Behind the knobs on an oven's front wall, which stays below 70 °C, lies one smooth dark field that wipes clean. Measured from the left wall and the cabinet's underside, in mm, it surrounds two valves (necks of 18 under washers of 40) at 70 across, 133 and 213 up; a thermostat at 51/66, with its spindle and two M4 screws 28 apart under a ring of 53; and a switch at 102.5/66, whose bezel of 31.5 × 25.5 covers a wall cut-out of 28.5 × 22, and whose snap wedges, 29.7 over their tips, catch 1.3 behind the bezel, the wall taking 1 of that. The field has to stay between the wall's bend at 2.5 and the door at 142 across, and between a label at 32.75 and the controller at 264 up; 2,000 a year.

Only 0.3 mm is left between wall and switch bezel, so the field is a film: polycarbonate, self-adhesive, cut on a steel-rule die. Such a die cuts the outline and all holes at one stroke and is cheap enough for 2,000 a year.

The film is 116 × 220 with corners of R4. It starts 12 from the left wall and ends 14 before the door, 1.25 above the label and 10 below the controller.

Its holes are hidden by what stands on them. Those for the valves are 18.5, under washers of 40; the thermostat's are 10 and twice 4.5, under its ring. The switch's opening is larger than the one in the wall, 30 × 23.5. At 28.5 the wedges, 29.7 over their tips, would catch the film's edge and push it through the wall. The bezel still covers the opening by 0.75 at the ends and 1 at the sides.

CAD program (OpenSCAD, mm):

```openscad
// Overlay, drawn about its centre, with its adhesive side on z = 0.
// The heights (..._Z) count from the bench, 33 below the cabinet's underside.

$fn = 96;

CLEAR_4 = 4.5;
COLUMN_X = 70;
FILM = 0.3;
OVERLAY_W = 116;
OVERLAY_H = 220;
OVERLAY_Z = 177;
VACUUM_Z = 246;
VENT_Z = 166;
DIAL_X = 51;
DIAL_Z = 99;
THERMOSTAT_SPAN = 28;
DIAL_HOLE = 10;
SWITCH_X = 102.5;
SWITCH_Z = 99;
SWITCH_CUT = [28.5, 22];
NECK_D = 18;
eps = 0.01;

module rounded_rectangle(size, r) {
    offset(r = r)
        square([size[0] - 2 * r, size[1] - 2 * r], center = true);
}

// Holes for valves, thermostat and switch, in the x and z of the front.
module control_holes() {
    for (z = [VACUUM_Z, VENT_Z])
        translate([COLUMN_X, z])
            circle(r = NECK_D / 2 + 0.25);
    translate([DIAL_X, DIAL_Z]) {
        circle(d = DIAL_HOLE);
        for (side = [-1, 1])
            translate([side * THERMOSTAT_SPAN / 2, 0])
                circle(d = CLEAR_4);
    }
    translate([SWITCH_X, SWITCH_Z])
        square(SWITCH_CUT, center = true);
}

difference() {
    linear_extrude(height = FILM)
        rounded_rectangle([OVERLAY_W, OVERLAY_H], 4);
    translate([-COLUMN_X, -OVERLAY_Z, -eps])
        linear_extrude(height = FILM + 2 * eps) {
            control_holes();
            translate([SWITCH_X, SWITCH_Z])  // clears the switch's snap wedges
                rounded_rectangle([SWITCH_CUT[0] + 1.5, SWITCH_CUT[1] + 1.5], 0.5);
        }
}
```
